- Eight a year, one for each steered wheel of a 35 kg robot.
- Holds the threaded end of the wheel's axle, and sets the mesh of the wheel's bevel gear.
- Datum: axle axis and steering axis; x rolling direction, y outward along the axle, z up.
- Above: a flat seat at z = 36.2. Two M5 screws come down at (±18, y 28.5) and reach 9 mm in; two 2.5 mm spring pins at (±23, y 26.8) reach 4 mm in.
- Axle: 10 mm shoulder ending at y = 24, then M8 thread, 13 mm long.
- The wheel bearing's inner ring, 13.9 mm outside, ends at y = 19.5 and needs support there.
- The turning bevel gear reaches y = 21.6.
- Its pinion turns on a vertical axis at y = 29, up to 26.2 mm across, from z = 20.7 upward.
- Load: at worst 343 N upward, and 378 N sideways at the floor, 50.8 mm below the axle.

The pinion stands exactly where a solid plate would go, so the fork becomes two legs round it. I mill it from 7075 plate in three set-ups, and leave the legs 12 mm thick; the strong alloy suits threads that are taken apart for service.

The slot between the legs is 27.6 mm wide and open at the top, which leaves 0.7 mm beside the pinion at its widest. Below, it narrows to a V, and the legs meet in a nose of 8.5 mm radius round the axle. At the seat the legs spread to 64 mm overall, a wide foot against driving and braking. Side pushes bend the legs across their 12 mm, and the axle shares them with a second fork on the wheel's other side.

The inner face lies at y = 24, clear of the bevel gear by 2.4 mm. A boss 13.5 mm across runs 4.5 mm further in, to the bearing's inner ring, without touching its outer one. It is bored 10 mm, so the axle's shoulder carries the wheel and the M8 thread only clamps. The M5 threads are blind, 10.5 mm deep. Pin holes 4.5 mm deep bring the fork back to the same mesh after each repair.

The model, in CadQuery:

```python
"""Gear fork. Here the axle lies on the z axis and +y is up; z = 0 is the inner face, at the brief's y = 24, and +z points outward."""

import math
import cadquery as cq

PITCH = {3: 0.5, 4: 0.7, 5: 0.8, 6: 1.0, 8: 1.25}
PIN_D = 2.5
EDGE = 0.3  # lead-in on shafts and bores
DRILL_POINT = 140
WHEEL_BEARING = (10, 22, 6, 25, 1.5)  # F6900
FRAME_Z = 99


def polar(r, angle, about=(0, 0)):
    return about[0] + r * math.cos(math.radians(angle)), about[1] + r * math.sin(math.radians(angle))


LOWER_T = 8
LOWER_Z = FRAME_Z - LOWER_T
CLAMP_T = 4
WHEEL_D = 101.6
AXLE_Z = WHEEL_D / 2
WHEEL_BOSS_W = 36
FORK_Y, FORK_T, FORK_NOSE_R, FORK_HALF, FORK_BAR = 24, 12, 8.5, 32, 12
FORK_TOP = LOWER_Z - CLAMP_T - AXLE_Z
FORK_SCREW_X, FORK_SCREW_Y, FORK_THREAD, FORK_GAP = 18, 28.5, 10.5, 13.8
FORK_BOSS = (13.5, FORK_Y - WHEEL_BOSS_W / 2 - WHEEL_BEARING[4])  # it bears on the wheel bearing's inner ring
FORK_PINS, PIN_DEPTH = [(i * 23, 26.8) for i in (1, -1)], 4.5  # they locate the gear fork, which sets the bevel mesh
AXLE_D = 10


def blind_thread(d, depth, origin):
    """What drill and tap take out of a blind hole that runs from the origin down along -y."""
    core, floor = (d - PITCH[d]) / 2, depth + 3 * PITCH[d]
    tip = floor + core / math.tan(math.radians(DRILL_POINT / 2))
    return (
        cq.Workplane("XY", origin=origin)
        .polyline([(0, 0), (d / 2, 0), (d / 2, -depth), (core, -depth), (core, -floor), (0, -tip)])
        .close()
        .revolve(360, (0, 0, 0), (0, 1, 0))
    )


axle_hole = 8

# The outline is a taut band round the nose and the two top corners
corner_r = 2
corner = (FORK_HALF - corner_r, FORK_TOP - corner_r)
normal = math.degrees(
    math.atan2(corner[1], corner[0]) - math.acos((FORK_NOSE_R - corner_r) / math.hypot(*corner))
)
nose_x, nose_y = polar(FORK_NOSE_R, normal)
side_x, side_y = polar(corner_r, normal, corner)
mid_x, mid_y = polar(corner_r, (normal + 90) / 2, corner)

window = (
    cq.Workplane("XY")
    .polyline([
        (0, 9),
        (FORK_GAP, FORK_TOP - FORK_BAR),
        (FORK_GAP, FORK_TOP + 8),
        (-FORK_GAP, FORK_TOP + 8),
        (-FORK_GAP, FORK_TOP - FORK_BAR),
    ])
    .close()
    .extrude(FORK_T)
    .edges("|Z").edges(">>Y[1]").fillet(8)
    .edges("|Z").edges("<Y").fillet(3.2)
)

piece = (
    cq.Workplane("XY")
    .moveTo(nose_x, nose_y)
    .lineTo(side_x, side_y)
    .threePointArc((mid_x, mid_y), (corner[0], FORK_TOP))
    .lineTo(-corner[0], FORK_TOP)
    .threePointArc((-mid_x, mid_y), (-side_x, side_y))
    .lineTo(-nose_x, nose_y)
    .threePointArc((0, -FORK_NOSE_R), (nose_x, nose_y))
    .close()
    .extrude(FORK_T)
    .cut(window)
    .cut(cq.Workplane("XY").circle(axle_hole / 2).extrude(FORK_T))
)

# Boss with the axle's bore
boss = cq.Workplane("XY").circle(FORK_BOSS[0] / 2).circle(AXLE_D / 2).extrude(-FORK_BOSS[1])
piece = piece.union(boss)
piece = piece.faces(">Z").edges(cq.selectors.NearestToPointSelector((0, 0, FORK_T))).chamfer(EDGE)
piece = piece.faces("<Z").edges(cq.selectors.RadiusNthSelector(0)).chamfer(EDGE)

# Pin holes and threads in the top
pins = (
    cq.Workplane("XZ", origin=(0, FORK_TOP, -FORK_Y))
    .pushPoints(FORK_PINS)
    .circle(PIN_D / 2)
    .extrude(PIN_DEPTH)
)
piece = piece.cut(pins)
for i in (1, -1):
    piece = piece.cut(blind_thread(5, FORK_THREAD, (i * FORK_SCREW_X, FORK_TOP, FORK_SCREW_Y - FORK_Y)))

result = piece
```
